A welding torch's neck is held on its mount by a hand-tightened union nut. The nut needs a shoulder on the neck to pull against. It can't stand soldering heat, so it slides onto the neck from the mount end after soldering, and the shoulder has to follow it.

Datum: the mount's end face, positive towards the torch tip.

- Neck: brass, threaded M24 × 1.5 from 0 to 9 mm, with a 26 mm step at 12 mm.
- Nut: inner shoulder at 12 mm with a 27.2 mm hole; 34.5 mm bore behind it.
- Mount end face: 20 to 36 mm across.
- Nut pull up to 3 kN.
- Warm, near the arc; must come off again for repair.
- 800 a year.

The shoulder must go on after the nut, so it is a separate threaded ring. I turn it from brass C360, which cuts cleanly and expands with the brass neck.

It is 12 mm long and fills the space between mount and nut. Screwed home against the neck's 26 mm step, it is then gripped between the two, so it can't work loose in use. The neck's 9 mm of thread gives six turns.

The outside is 33 mm, which leaves 0.75 mm all round inside the nut. The nut presses on the ring between 27.2 and 33 mm, an area of 274 mm². At 3 kN that is 11 MPa, easy for brass.

Two flats, 30 mm apart and 6 mm long, take a spanner. They lie at the mount end, so the face under the nut stays whole.

CAD program (FreeCAD, mm):

```python
"""Neck collar. z runs towards the torch tip, and the mount's end face, the brief's datum, lies at z = 160."""

import FreeCAD as App
import Part
from FreeCAD import Vector

MOUNT_NOSE = 160
SLEEVE_COLLAR = 172
SLEEVE_THREAD = (24, 1.5)


def flats(body, start, across, d, long, count=2):
    """Flats on a round end of that diameter."""
    pocket = Part.makeBox(d + 8, 9, long, Vector(-d / 2 - 4, across / 2, start))
    for k in range(count):
        body = body.cut(pocket.rotated(Vector(0, 0, 0), Vector(0, 0, 1), 360 * k / count))
    return body


d, pitch = SLEEVE_THREAD
length = SLEEVE_COLLAR - MOUNT_NOSE
base = Vector(0, 0, MOUNT_NOSE)
collar = Part.makeCylinder(33 / 2, length, base).cut(Part.makeCylinder(d / 2, length, base))
collar = flats(collar, MOUNT_NOSE, 30, 33, 6)

result = collar
Part.show(result)
```
